A centrifuge rotor is held on its spindle by one nut, which laboratory staff undo without tools whenever they clean the chamber.

- Seat: the hub's flat top, 32 mm across with an 11 mm bore; heights are from this face
- Spindle: stainless steel, M10 × 1.5 thread from 1 to 13 mm above the face
- Tightened by bare or gloved fingers to 1 to 3 N m
- Turns with the rotor at up to 2,000 rpm
- No sharp thread end may stand out where hands load tubes
- Works at 2 mbar and up to 80 °C, in water and ethanol vapour; must not trap air
- 300 a year

Fingers have to supply the clamping force, so the rim is 34 mm across and 8.5 mm high. At 2 N m each side of it needs 2 / 0.034 = 59 N. That torque clamps the hub with about 2 / (0.2 × 0.01) = 1,000 N.

A smooth rim would not do for this. With a friction coefficient of 0.5 between finger and rim, 59 N would take a pinch of 59 / 0.5 = 118 N, more than most hands can give. So the 8.5 mm high rim has a straight knurl of 1 mm pitch and 0.4 mm depth, rolled before anodising. Skin pressed against its 45° flanks holds (1 + 0.5) / (1 - 0.5) = 3 times the force that presses it there. If only a quarter of the pinch bears on flanks and the rest on crests, the rim holds 0.25 × 3 + 0.75 × 0.5 = 1.125 times the pinch, and 59 N takes 59 / 1.125 = 52 N. Wet gloves still slip sooner than bare fingers.

The foot is only 24 mm across and stays 4 mm inside the edge of the hub's flat. Above it the nut widens, which lifts the rim's edge 4 mm off the hub and lets fingertips reach round it.

At 14 mm high the nut covers the whole spindle thread and ends 1 mm above its tip. The thread runs right through, so no air is shut in above the spindle when the chamber is pumped down.

It is turned from 6061-T6 and anodised. The top edge has a 1.5 mm chamfer for the hand.

The part in CadQuery (millimetres):

```python
"""Rotor nut."""

import cadquery as cq

ROTOR_NUT = [(15.5, 14), (17, 12.5), (17, 4), (12, 2), (12, 0)]
GROOVES, GROOVE_DEPTH = 106, 0.4  # straight knurl of 1 mm pitch round the rim

result = (
    cq.Workplane("XZ")
    .polyline([(0, ROTOR_NUT[0][1]), *ROTOR_NUT, (0, ROTOR_NUT[-1][1])])
    .close()
    .revolve(360, (0, 0), (0, 1))
    .cut(cq.Workplane("XY").circle(5).extrude(ROTOR_NUT[0][1]))
    .cut(
        cq.Workplane("XY")
        .polarArray(ROTOR_NUT[1][0], 180 / GROOVES, 360, GROOVES)
        .polygon(4, 2 * GROOVE_DEPTH)  # one corner points at the axis and cuts a V of 90 degrees
        .extrude(ROTOR_NUT[0][1])
    )
)
```
